A tipping bed is held up for service by a hinged prop, a square steel tube. This part closes the tube's ends.

- Tube: 25 × 25 mm outside, 2 mm wall, outer corners rounded to 4 mm.
- At the upper end the part lies between the tube and a flat steel pad under the bed, square to the tube.
- The empty bed presses with about 0.4 kN. If someone lowers the bed under power against the prop, that rises to about 6 kN.
- The other end carries no thrust, but must be shut against water and dirt.
- The part may not stand out past the tube's sides, because the prop folds between two lugs with 0.5 mm of play on each side.
- Two per machine, 400 a year.

The outline follows the tube: a 25 mm square with 4 mm corners, so the cap itself does not catch between the lugs. A weld bead standing more than 0.5 mm proud would, so at the lower end, which turns between them, the weld is ground flush with the tube's sides before painting. What remains to choose is the thickness and how the part is made.

A push-in plastic plug would shut out water, but its rim would lie between steel and steel under 6 kN. A welded steel cap gives the pad a flat, closed face.

The thrust runs straight down into the tube's walls, about 174 mm² of steel, which is 6,000 / 174 = 34 MPa. The cap is squeezed over that rim and hardly bent across the middle, so 1.5 mm of DC01 sheet is enough. It is laser cut, deburred, and painted with the prop. The same cap serves both ends.

CAD program (build123d, mm):

```python
"""Prop cap."""

import math
from build123d import *

FRONT = -1
REAR = 1
ENDS = (FRONT, REAR)
BOTH = (-1, 1)
X, Y, Z = Vector(1, 0, 0), Vector(0, 1, 0), Vector(0, 0, 1)
CAP_T = 1.5
CLEAR = {3: 3.4, 4: 4.5, 6: 6.6, 8: 9, 10: 11, 12: 13.5}  # clearance holes
RIVET_HOLE = {6: 9, 8: 11}
AXLE_Z = 285
INNER_Y, OUTER_Y = 440, 730
RAIL_H = 60
RAIL_W = 30
INNER_WEB, OUTER_WEB = INNER_Y + RAIL_W, OUTER_Y - RAIL_W
RAIL_TOP = AXLE_Z + RAIL_H / 2
TUBE_W, TUBE_WALL, TOP_H, BRACE_H, SLOPE = 25, 1.5, 50, 40, 33
DECK_X, DECK_Z, OUTER_FACE = 352, 571, 728
INNER_TUBE, OUTER_TUBE = INNER_Y + TUBE_W / 2, OUTER_FACE - TUBE_W / 2
POST_X, INNER_POST_W, OUTER_POST_W = 305, 50, 40
POST_L = DECK_Z - TOP_H - RAIL_TOP
BRACE_Z = DECK_Z - BRACE_H / 2 / math.cos(math.radians(SLOPE))
BRACE_L = (BRACE_Z - RAIL_TOP) / math.sin(math.radians(SLOPE))
SCREW_TOP_Z, SCREW_POST_Z, SCREW_TIP = 548, 335, (704, 329)
COVER_SCREWS = [(x, SCREW_TOP_Z) for x in (-POST_X, 0, POST_X)] + [(e * POST_X, SCREW_POST_Z) for e in ENDS] + [(e * SCREW_TIP[0], SCREW_TIP[1]) for e in ENDS]
TIE_W = 30
TIE_WALL = 3
FRAME_Y, FRAME_TOP, FRAME_FRONT, FRAME_REAR = 428, 390, -530, 275
MEMBER_W, MEMBER_H, CROSS_H, MIDDLE_W, FRAME_WALL, MEMBER_WALL = 40, 70, 40, 80, 2, 4
CROSS_L = 2 * (FRAME_Y - MEMBER_W)
DUCT_Z = 368
DUCT_D = 20
HOSE_X = -464
HOSE_Z = 360
HOSE_SLEEVE_D = 40
MOUNT_X = 235
MOUNT_Z = 355
MOUNT_BOLTS = 32
MOUNT_TIE_H, MOUNT_TIE_L = 40, 270
REST_BAR = (30, 30)
REST_BAR_L = 850
PROP_L = 275
PROP_W = 25
PROP_HEEL = 15
PROP_GAP = 0.5
PROP_SLEEVE = (14, 1.5, PROP_W + 2 * PROP_GAP)  # diameter, wall, length
BED_L = 1800
BED_H = 400
BED_W = 780
EDGE_W = 40
EDGE_T = 20
BED_WALL = 1.5
BEARER_L = BED_W - 2 * EDGE_T
PANEL_H = 370
PANEL_TUBE = 20
PANEL_W = BED_W + 2 * EDGE_T
BOX_L = 2 * DECK_X
BOX_BOLT_X = 230
DECK_HOLES = [((e * BOX_BOLT_X, 0, TOP_H / 2), -Z, RIVET_HOLE[6], 2 * TUBE_WALL) for e in ENDS]
TOP_HOLES = [((x, TUBE_W / 2, z - DECK_Z + TOP_H / 2), -Y, RIVET_HOLE[6], 2 * TUBE_WALL) for x, z in COVER_SCREWS if z == SCREW_TOP_Z]
BRACE_HOLE = Vector(SCREW_TIP[0] - DECK_X, TUBE_W / 2, SCREW_TIP[1] - BRACE_Z).rotate(Axis.Y, -SLOPE) - X * BRACE_L / 2
MEMBER_L, MEMBER_X, MEMBER_Z = FRAME_REAR - FRAME_FRONT, (FRAME_REAR + FRAME_FRONT) / 2, FRAME_TOP - MEMBER_H / 2
DUCT_HOLE, HOSE_HOLE = [((x - MEMBER_X, MEMBER_W / 2, z - MEMBER_Z), -Y, d, MEMBER_W) for x, z, d in ((0, DUCT_Z, DUCT_D), (HOSE_X, HOSE_Z, HOSE_SLEEVE_D))]
BOLT_TIP_HOLES = [((e * MOUNT_X - MEMBER_X, MEMBER_W / 2, MOUNT_Z + s * MOUNT_BOLTS / 2 - MEMBER_Z), -Y, CLEAR[12], 2 * MEMBER_WALL) for e in ENDS for s in BOTH]
SAWN = {
    "inner_top_tube": (TUBE_W, TOP_H, FRAME_WALL, BOX_L, 0, 0, DECK_HOLES),
    "outer_top_tube": (TUBE_W, TOP_H, TUBE_WALL, BOX_L, 0, 0, DECK_HOLES + TOP_HOLES),
    "end_tie": (TUBE_W, TOP_H, TUBE_WALL, OUTER_TUBE - INNER_TUBE - TUBE_W, 0, 0, []),
    "inner_brace": (TUBE_W, BRACE_H, FRAME_WALL, BRACE_L, -SLOPE, 90 - SLOPE, []),
    "outer_brace": (TUBE_W, BRACE_H, TUBE_WALL, BRACE_L, -SLOPE, 90 - SLOPE, [(BRACE_HOLE, -Y, RIVET_HOLE[6], TUBE_W)]),
    "inner_post": (INNER_POST_W, TUBE_W, FRAME_WALL, POST_L, 0, 0, []),
    "outer_post": (OUTER_POST_W, TUBE_W, FRAME_WALL, POST_L, 0, 0, [((SCREW_POST_Z - RAIL_TOP - POST_L / 2, 0, TUBE_W / 2), -Z, RIVET_HOLE[6], 2 * FRAME_WALL)]),
    "gearbox_tie": (TIE_W, TIE_W, TIE_WALL, OUTER_WEB - INNER_WEB, 0, 0, []),
    "mount_tie": (TUBE_W, MOUNT_TIE_H, FRAME_WALL, MOUNT_TIE_L, 0, 0, []),
    "left_member": (MEMBER_W, MEMBER_H, MEMBER_WALL, MEMBER_L, 0, 0, [DUCT_HOLE]),
    "right_member": (MEMBER_W, MEMBER_H, MEMBER_WALL, MEMBER_L, 0, 0, [DUCT_HOLE, HOSE_HOLE, *BOLT_TIP_HOLES]),
    "cross_member": (MEMBER_W, CROSS_H, MEMBER_WALL, CROSS_L, 0, 0, []),
    "middle_member": (MIDDLE_W, CROSS_H, FRAME_WALL, CROSS_L, 0, 0, []),
    "service_prop": (PROP_W, PROP_W, FRAME_WALL, PROP_L - 2 * CAP_T, 0, 0, [((PROP_L / 2 - PROP_HEEL, PROP_W / 2, 0), -Y, PROP_SLEEVE[0] + PROP_GAP, PROP_W)]),
    "bottom_rail": (EDGE_T, EDGE_W, BED_WALL, BED_L - 2 * CAP_T, 0, 0, []),
    "top_rail": (EDGE_T, EDGE_W, BED_WALL, BED_L - EDGE_W, -45, 45, []),
    "corner_post": (EDGE_T, EDGE_W, BED_WALL, BED_H - EDGE_W / 2, 0, 45, []),
    "upright": (EDGE_T, EDGE_W, BED_WALL, BED_H - EDGE_W, 0, 0, []),
    "bearer": (EDGE_T, EDGE_W, BED_WALL, BEARER_L, 0, 0, []),
    "heavy_bearer": (EDGE_W, EDGE_W, FRAME_WALL, BEARER_L, 0, 0, []),
    "rest_bar": (*REST_BAR, BED_WALL, REST_BAR_L - 2 * CAP_T, 0, 0, []),
    "panel_rail": (PANEL_TUBE, PANEL_TUBE, BED_WALL, PANEL_W - PANEL_TUBE, -45, 45, []),
    "panel_stile": (PANEL_TUBE, PANEL_TUBE, BED_WALL, PANEL_H - PANEL_TUBE, -45, 45, []),
}


def holed_plate(length, width, thickness, holes=(), corner=3):
    """A flat rectangle about the origin. holes: (x, y, diameter)."""
    with BuildPart() as plate:
        with BuildSketch():
            RectangleRounded(length, width, corner)
            for x, y, d in holes:
                with Locations((x, y)):
                    Circle(d / 2, mode=Mode.SUBTRACT)
        extrude(amount=thickness)
    return plate.part


tube = "service_prop"
thickness = CAP_T

w, h, wall = SAWN[tube][:3]

result = holed_plate(w, h, thickness, corner=2 * wall)
```
